Machined heights vary too much to set a 0.15 mm gap between a vacuum gauge's foil and its electrodes, so two of these parts in each gauge, 6,000 a year, take up the difference. The first lies between three pads, each 6 mm wide, from 42 to 45.8 mm diameter and 3.5 mm from the foil, and the lip of a ceramic disc, whose nose reaches 3.5 mm beyond the lip and bears electrodes 0.01 mm thick; the second lies between the lip's other side and a clamp ring of 45.8 mm outside and 42 mm bore, where the nominal stack leaves 0.16 mm. Both sit in a 46 mm bore round the disc's 40.5 mm body, under 560 N, in sealed vacuum at 100 °C after a 250 °C bake.

Since the pads' height equals the nose's, the first shim alone sets the gap: 0.15 mm plus 0.01 mm of electrode makes 0.16 mm. The second place also needs 0.16 mm, so one part serves both. These are nominal values; the fitter picks the thickness that suits each stack.

An error of 0.01 mm would shift the gap by 7%. I therefore cut the shims from rolled foil and leave its two faces as they are. A laser cuts the outline, and the same file serves every thickness. Its burr would lie between pads and lip, where 0.01 mm costs the same 7%, so both edges are stoned flush with the faces before the shim is cleaned and measured.

The ring is 45.8 mm outside, with 0.1 mm a side in the housing, and its 42 mm bore clears the disc's body by 0.75 mm. It thus covers the pads fully. Each pad presses with 560 / 3 = 187 N on 11.4 mm², or 16 MPa, far too little to flatten nickel alloy 625. The alloy also stands the bake and, once cleaned, gives off little gas.

The part in OpenSCAD (millimetres):

```openscad
// Shim.

$fn = 192;

LEDGE_D = 42;
GAP = 0.15;
ELECTRODE_T = 0.01;
STACK_D = 45.8;
SHIM_T = GAP + ELECTRODE_T;  // nominal: the fitter picks both shims to suit the stack

d = STACK_D;
hole = LEDGE_D;
t = SHIM_T;

linear_extrude(t)
    difference() {
        circle(d = d);
        circle(d = hole);
    }
```
